- Job: closes the rear of a hydraulic motor, guides its swivelling lens plate and feeds it oil at up to 400 bar. 3,000 a year.
- Datum: the swivel pivot; z rearward, y up, x across.
- Joint face at z = 121: eight M12 at (±63, ±96) and (±81, ±65), dowels at (±90, 0).
- Lens plate: 107.8 wide, back radius 142 about the x axis. It swings 8° and 13° from the middle and pushes with up to 85 kN. Its oil recesses are 12 wide at x = ±31.
- Stroking piston: 40 and 28 diameter, along y at z = 174. A 25 mm pin from it reaches the lens and travels from y = -30 to 18.
- Hoses: SAE J518 code 62, 1¼ in, on faces at x = ±100.
- Control housing and bottom cover: faces at y = ±120, four M14 on 62 x 69 each, and an 8 mm dowel at x = 34, z = 160 on top and z = 188 below. Both take oil at x = 0, z = 208. The control housing returns oil to the case at x = 0, z = 140, inside an O-ring of 7 mm bore.
- Two size 08 check cartridges, open to the rear, pass port oil on to both the control housing and the bottom cover.
- Width limit 250, outdoors.

At 400 bar the iron between the passages decides this part, so I choose GJS-600, sand-cast with 1.5° draft and machined.

The lens slides on two rails, 18 mm wide and 2 mm high. Each has a 12 mm supply slot down its middle, which leaves lands of 3 mm. The gutters beside the rails drain leakage. The track is hardened to 50 HRC and ground, because the lens moves on it under load.

Each port is a 32 mm bore that stops 29 mm from the centre, 9 mm short of the stroking bore. Its floor is rounded to R8 and that of the supply slot to R5, since sharp corners there would start fatigue cracks.

The stroking bore steps from 40 to 28 mm at y = -51, with 20° cones to lead in the seals. A 6 mm gallery is gun-drilled through the full 240 mm height and takes oil from both check valves to both end faces. One dowel sits in a round hole and the other in a slot, so their spacing need not be exact.

The part in build123d (millimetres):

```python
"""End housing."""

import math
from build123d import *

EDGE_BREAK = 0.5
TRACK_RADIUS = 142
LENS_WIDTH = 108
SUPPLY_X = 31
SUPPLY_WIDTH = 12
RAIL_LAND = 3
RAIL_HEIGHT = 2
BAND_SIDE = 99
JOINT = 121
COLLAR_OUTLINE = [(0, 121, 0), (44, 119.5, 60), (79, 109, 12), (BAND_SIDE + 1, 52, 40)]  # a quarter: x, y, corner radius
DRAFT, BLEND, SPOT_HEIGHT = 1.5, 4, 12
LUG_REAR, BOSS_REAR, REAR = 156, 195, 224
TOWER_WIDTH, TOWER_END, BRIDGE_WIDTH, BRIDGE_HEIGHT, BOSS_HEIGHT = 92, 120, 172, 84, 96
PORT_FACE, PORT_Z, PORT_BORE, PORT_BOLTS = 100, 166, 32, (31.8, 66.7)  # SAE J518 1 1/4 in, code 62
SUPPLY_SLOT, PIN_SLOT, PIN_SLOT_WIDTH = (-26, 5), (-46, 38), 27
PORT_END, PORT_BLEND, SUPPLY_BLEND = 29, 8, 5  # ports and supply slots end in round floors, against fatigue under the working pressure
STROKE_Z, LARGE_BORE, SMALL_BORE, BORE_STEP = 174, 40, 28, -51
LARGE_LEAD, SMALL_LEAD = (LARGE_BORE + 2, 20), (SMALL_BORE + 2, 20)  # ISO 7425-1 lead-in cones
GALLERY, RETURN_SLANT, CHECK_X, DOWEL_X = 34, 30, 55, 90
DOWEL, DOWEL_DEPTH, DOWEL_SLOT = 8, 10, 10  # one dowel locates in a hole; the other, in a slot that points at it, only stops turning
CHECK_SEAT, CHECK_SIDE_PORT, CHECK_STEP, CHECK_DEPTH = REAR - 2, 17, 19.5, 29
CHECK_MOUTH, CHECK_LEAD = (20.6, 15), (14.8, 20)  # the O-ring cone of SAE J1926, and the lead-in for the nose seal
KEY_AT = (34, 14)  # a dowel lets control housing and bottom cover go on one way only
JOINT_SCREWS = [(i * x, j * y) for x, y in ((63, 96), (81, 65)) for i in (-1, 1) for j in (-1, 1)]
SCREW_SEAT = LUG_REAR - 10
GROOVE_WIDTH = 3.2
GROOVE_DEPTH = 2
JOINT_RING = (155, 60)
CONTROL_SCREWS = (62, 69)
UP, DOWN = (Align.CENTER, Align.CENTER, Align.MIN), (Align.CENTER, Align.CENTER, Align.MAX)
COARSE = {6: 1, 8: 1.25, 12: 1.75, 14: 2, 16: 2}


def tan(a):
    return math.tan(math.radians(a))


def grid(size):
    return [(i * size[0] / 2, j * size[1] / 2) for i, j in ((1, 1), (-1, 1), (-1, -1), (1, -1))]


def facing(at, way):
    return Plane(at, z_dir=way).location


def hole(mouths, d, depth, **more):
    """Holes that run down -z from their mouths; spot and countersink are diameters, lead the diameter and half angle of an entry cone, blend the radius round the floor."""
    return dict(mouths=mouths, d=d, depth=depth, **more)


def tapped(mouths, tap, tap_depth, depth, pitch=None, **more):
    pitch = pitch or COARSE[tap]
    return hole(mouths, round(tap - pitch, 1), depth, tap=tap, pitch=pitch, tap_depth=tap_depth, **more)


PORTS = [Pos(s * PORT_FACE, 0, PORT_Z) * Rot(0, s * 90, 0) for s in (1, -1)]
TOP, BOTTOM = (Pos(0, s * TOWER_END, STROKE_Z) * Rot(-s * 90, 0, 0) for s in (1, -1))
END_FACES = [Plane(place) for place in (*PORTS, TOP, BOTTOM, Pos(0, 0, JOINT))]
CHECKS = [Pos(x, 0, CHECK_SEAT) for x in (CHECK_X, -CHECK_X)]
CROSS = facing((BRIDGE_WIDTH / 2 - 3, 0, CHECK_SEAT - CHECK_SIDE_PORT), (1, 0, 0))
KEYS = [end * Pos(*KEY_AT) for end in (TOP, BOTTOM)]
STROKE_BORES = [hole([TOP], LARGE_BORE, TOWER_END - BORE_STEP, lead=LARGE_LEAD),
                hole([TOP * Pos(0, 0, BORE_STEP - TOWER_END)], SMALL_BORE, TOWER_END + BORE_STEP + 1, lead=SMALL_LEAD)]
PORT_HOLES = hole(PORTS, PORT_BORE, PORT_FACE - PORT_END, blend=PORT_BLEND)
END_HOLES = [
    tapped([port * Pos(x, y) for port in PORTS for x, y in grid(PORT_BOLTS)], 14, 21, 26),
    tapped([end * Pos(x, y) for end in (TOP, BOTTOM) for x, y in grid(CONTROL_SCREWS)], 14, 27, 32),
    hole([Pos(x, y, SCREW_SEAT) for x, y in JOINT_SCREWS], 13.5, 27, spot=20),
    hole([facing((-DOWEL_X, 0, JOINT), (0, 0, -1))], DOWEL, DOWEL_DEPTH, ream=True),
    hole(KEYS, DOWEL, 12, ream=True),
    tapped(CHECKS, 19.05, 15, CHECK_STEP, 1.588, spot=30, lead=CHECK_MOUTH),  # size 08 cavities, 3/4-16 UNF
    hole([check * Pos(0, 0, -CHECK_STEP) for check in CHECKS], 12.7, CHECK_DEPTH - CHECK_STEP, ream=True, lead=CHECK_LEAD),
    hole(CHECKS, 8, REAR - PORT_Z - 10),
    tapped([CROSS], 10, 10, 12, 1, spot=18),
    hole([TOP * Pos(0, GALLERY) * Rot(RETURN_SLANT, 0, 0) * Pos(0, 0, -2)], 5, 42, spot=6),  # control oil back to the case; the drill starts on a spot face inside the O-ring
]
GALLERIES = [hole([CROSS], 4, CROSS.position.X + CHECK_X), hole([TOP * Pos(0, -GALLERY)], 6, 2 * TOWER_END + 1)]  # from both checks to both covers


def lead_depth(h):
    return (h["lead"][0] - h.get("tap", h["d"])) / 2 / tan(h["lead"][1])


def drill(*holes):
    """Cuts holes, threads, spot faces, countersinks and entry cones in the part that is being built."""
    cutters = []
    for h in holes:
        steps = [(h["d"], h["depth"], 1), (h.get("tap"), h.get("tap_depth"), 1), (h.get("spot"), 0, SPOT_HEIGHT)]
        with BuildPart(mode=Mode.PRIVATE) as cutter:
            for d, depth, above in steps:
                if d:
                    with Locations((0, 0, -depth)):
                        Cylinder(d / 2, depth + above, align=UP)
            if "blend" in h:
                fillet(cutter.edges().group_by(Axis.Z)[0], h["blend"])
            if "lead" in h:
                Cone(h.get("tap", h["d"]) / 2, h["lead"][0] / 2, lead_depth(h), align=DOWN)
            if "countersink" in h:
                Cone(0, h["countersink"] / 2, h["countersink"] / 2, align=DOWN)
        cutters += [mouth * cutter.part for mouth in h["mouths"]]
    add(cutters, mode=Mode.SUBTRACT)


def quartered(quarter, inset=0):
    """An outline with two lines of symmetry and rounded corners."""
    half = quarter + [(x, -y, r) for x, y, r in quarter[::-1]]
    corners = half + [(-x, y, r) for x, y, r in half[-2:0:-1]]
    with BuildSketch() as outline:
        Polygon(*[c[:2] for c in corners[::-1]], align=None)
        for x, y, r in corners:
            if r:
                fillet(outline.vertices().sort_by_distance((x, y))[0], r)
        if inset:
            offset(amount=-inset, kind=Kind.INTERSECTION)
    return outline.sketch


def pad(size, corner, foot, top, edge, stock=0):
    """A cast block with draft, round corners and a rounded top edge; the stock lies under its foot."""
    with BuildPart() as block:
        for z in (foot - stock, top):
            less = (z - foot) * tan(DRAFT)
            with BuildSketch(Plane.XY.offset(z)):
                RectangleRounded(size[0] - 2 * less, size[1] - 2 * less, corner - less)
        loft(ruled=True)
        fillet(block.edges().group_by(Axis.Z)[-1], edge)
    return block.part


def race(across, straight, width):
    """The plan of an O-ring groove: a ring, or one with two straight sides along y."""
    with BuildSketch() as plan:
        for d, mode in ((across + width, Mode.ADD), (across - width, Mode.SUBTRACT)):
            SlotCenterToCenter(straight, d, rotation=90, mode=mode) if straight else Circle(d / 2, mode=mode)
    return plan.sketch


def hollows(part):
    """The sharp inside corners of a solid."""
    found, beside = [], {}
    for face in part.faces():
        for edge in face.edges():
            beside.setdefault(edge, []).append((face, edge))
    for sides in beside.values():
        if len(sides) == 2:
            (one, edge), (other, _) = sides
            if one.normal_at(edge @ 0.5).cross(other.normal_at(edge @ 0.5)).dot(edge % 0.5) < -0.05:
                found.append(edge)
    return ShapeList(found)


def rims(part, *planes):
    """The outlines of the machined faces that lie in these planes."""
    faces = [face for plane in planes for face in part.faces().filter_by(plane) if plane.contains(face.center(), 0.001)]
    return list(dict.fromkeys(edge for face in faces for edge in face.outer_wire().edges()))


def end_outside(stock=0):
    """Flange, stroking tower, port bosses and rear bridge; the machined faces are cut back from it."""
    with BuildPart() as outside:
        loft([Pos(0, 0, z) * quartered(COLLAR_OUTLINE, (z - JOINT) * tan(DRAFT)) for z in (JOINT - stock, LUG_REAR)], ruled=True)
        fillet(outside.edges().group_by(Axis.Z)[-1], 2)
        add(pad((TOWER_WIDTH, 2 * TOWER_END + 14), 6, JOINT, REAR, 2, stock))
        add(pad((2 * PORT_FACE + 12, BOSS_HEIGHT + 2), 6, JOINT, BOSS_REAR, 2, stock))
        add(pad((BRIDGE_WIDTH + 4, BRIDGE_HEIGHT + 4), 14, JOINT, REAR, 6, stock))
        fillet(hollows(outside.part), BLEND - 1)
    return outside.part


RAILS = [(x - SUPPLY_WIDTH / 2 - RAIL_LAND, x + SUPPLY_WIDTH / 2 + RAIL_LAND) for x in (-SUPPLY_X, SUPPLY_X)]
GUTTERS = [(-LENS_WIDTH / 2, RAILS[0][0]), (RAILS[0][1], RAILS[1][0]), (RAILS[1][1], LENS_WIDTH / 2)]  # drain the rails and the pin slot to the case
END_SLOTS = [*[(x, SUPPLY_WIDTH, *SUPPLY_SLOT, PORT_Z) for x in (-SUPPLY_X, SUPPLY_X)], (0, PIN_SLOT_WIDTH, *PIN_SLOT, STROKE_Z)]

with BuildPart() as end:
    add(end_outside())
    Box(2 * PORT_FACE, 2 * TOWER_END, 2 * REAR + 2, mode=Mode.INTERSECT)
    chamfer(rims(end.part, *END_FACES), EDGE_BREAK)
    Cylinder(TRACK_RADIUS, LENS_WIDTH, rotation=(0, 90, 0), mode=Mode.SUBTRACT)  # the slideway
    for left, right in GUTTERS:
        with BuildSketch(Plane.YZ.offset(left)):
            Circle(TRACK_RADIUS + RAIL_HEIGHT)
        extrude(amount=right - left, mode=Mode.SUBTRACT)
    for x, width, low, high, floor in END_SLOTS:
        with BuildSketch(Plane((x, (low + high) / 2, JOINT))):
            SlotOverall(high - low, width, rotation=90)
        extrude(amount=floor - JOINT, mode=Mode.SUBTRACT)
    fillet(rims(end.part, Plane.XY.offset(PORT_Z)), SUPPLY_BLEND)
    extrude(Pos(0, 0, JOINT) * race(*JOINT_RING, GROOVE_WIDTH), GROOVE_DEPTH, mode=Mode.SUBTRACT)
    with BuildSketch(Plane((DOWEL_X, 0, JOINT))):
        SlotOverall(DOWEL_SLOT, DOWEL)
    extrude(amount=DOWEL_DEPTH, mode=Mode.SUBTRACT)
    drill(*STROKE_BORES, PORT_HOLES, *END_HOLES, *GALLERIES)

result = end.part
```
